Couples a gear motor to a bought model car wheel on a small robot truck.

- Datum: outer face of the chassis side, on the shaft's axis; distances run outward.
- Motor shaft: 5 mm diameter, ending at 9 mm. A flat, 4.5 mm across to the far side, starts at 1 mm.
- Motor boss: 9 mm diameter, round the shaft, ending flush with the datum.
- Two motor screw heads stand 1.65 mm high, and come to 9.2 mm from the axis.
- Wheel: hexagon socket for 12 mm across flats, from 36.5 to 41.5 mm. An M4 screw passes through the wheel and reaches 6 mm inward from the socket's floor.
- Torque: 0.29 N m at most, in both directions, at up to 350 rpm.
- The wheel must come off without disturbing the motor joint.
- The builder fits it with a hex key and screwdriver.
- 1,000 a year.

The wheel's socket suggests the stock: 12 mm hexagon bar. Turning leaves 6 mm of the hexagon at the outer end and brings the rest down to 11.8 mm round. Brass C360 cuts quickly and takes small threads cleanly.

The hub is 40.5 mm long, from 1 mm off the chassis to the socket's floor. The gap keeps it from rubbing on the motor's boss; a nose of 6.5 mm diameter holds the wider body 1 mm further off. Nothing stops the hub at that gap, as the bore runs 4 mm past the shaft's end, so the builder sets it before tightening the set screw.

The shaft enters 8 mm into a 5.03 mm bore, which slides on by hand. An M3 set screw, 5 mm from the nose, bears on the flat, so reversing torque doesn't rely on friction round the shaft alone. The wall there is 3.4 mm, nearly seven turns of thread.

The outer end is tapped M4 for 9 mm, against the 6 mm that the wheel's screw uses. Wheel and motor joints are separate, so a wheel change leaves the set screw alone.

The part in CadQuery (millimetres):

```python
"""Drive hub. The set screw comes in along -x."""

import math
import cadquery as cq

HEX = 12  # the 12 mm hexagon of model car wheels
HUB_D = 11.8
HUB_HEX_L = 6
HUB_NOSE_D, HUB_NOSE_L = 6.5, 1
HUB_BORE, HUB_BORE_DEPTH = 5.03, 12
HUB_THREAD, HUB_TAP_DRILL, HUB_DRILL_DEPTH = 9, 3.3, 14
SET_SCREW_Z = 5
SET_SCREW_D = 3
DRIVE_HUB_L = 40.5
CHAMFER = 0.4
HUB_LEAD = 0.3
HUB_END_D = 11.6


def drill_point(d):
    return d / 2 / math.tan(math.radians(59))


def turned(points):
    """Profile of (radius, z) points revolved about z."""
    return cq.Workplane("XZ").polyline(points).close().revolve(360, (0, 0, 0), (0, 1, 0))


def hub(length, bore_depth):
    """Brass coupling: z from its nose to the end of the hexagon."""
    neck = length - HUB_HEX_L
    corner = HEX / math.sqrt(3)
    blank = turned([
        (0, 0),
        (HUB_NOSE_D / 2, 0),
        (HUB_NOSE_D / 2, HUB_NOSE_L),
        (HUB_D / 2 - CHAMFER, HUB_NOSE_L),
        (HUB_D / 2, HUB_NOSE_L + CHAMFER),
        (HUB_D / 2, neck),
        (corner + 0.1, neck),
        (corner + 0.1, length - corner - 0.1 + HUB_END_D / 2),
        (HUB_END_D / 2, length),
        (0, length),
    ])
    hexagon = cq.Workplane("XY").polygon(6, 2 * corner).extrude(length)

    bore, tap = HUB_BORE / 2, HUB_TAP_DRILL / 2
    shaft_hole = turned([
        (0, 0),
        (bore + HUB_LEAD, 0),
        (bore, HUB_LEAD),
        (bore, bore_depth),
        (0, bore_depth + drill_point(HUB_BORE)),
    ])
    threaded_hole = turned([
        (0, length),
        (0, length - HUB_DRILL_DEPTH - drill_point(HUB_TAP_DRILL)),
        (tap, length - HUB_DRILL_DEPTH),
        (tap, length - HUB_THREAD),
        (2, length - HUB_THREAD),
        (2, length - HUB_LEAD),
        (2 + HUB_LEAD, length),
    ])
    return blank.intersect(hexagon).cut(shaft_hole).cut(threaded_hole)


body = hub(DRIVE_HUB_L, HUB_BORE_DEPTH)
set_screw = cq.Workplane("YZ").center(0, SET_SCREW_Z).circle(SET_SCREW_D / 2).extrude(HUB_D)

result = body.cut(set_screw)
```
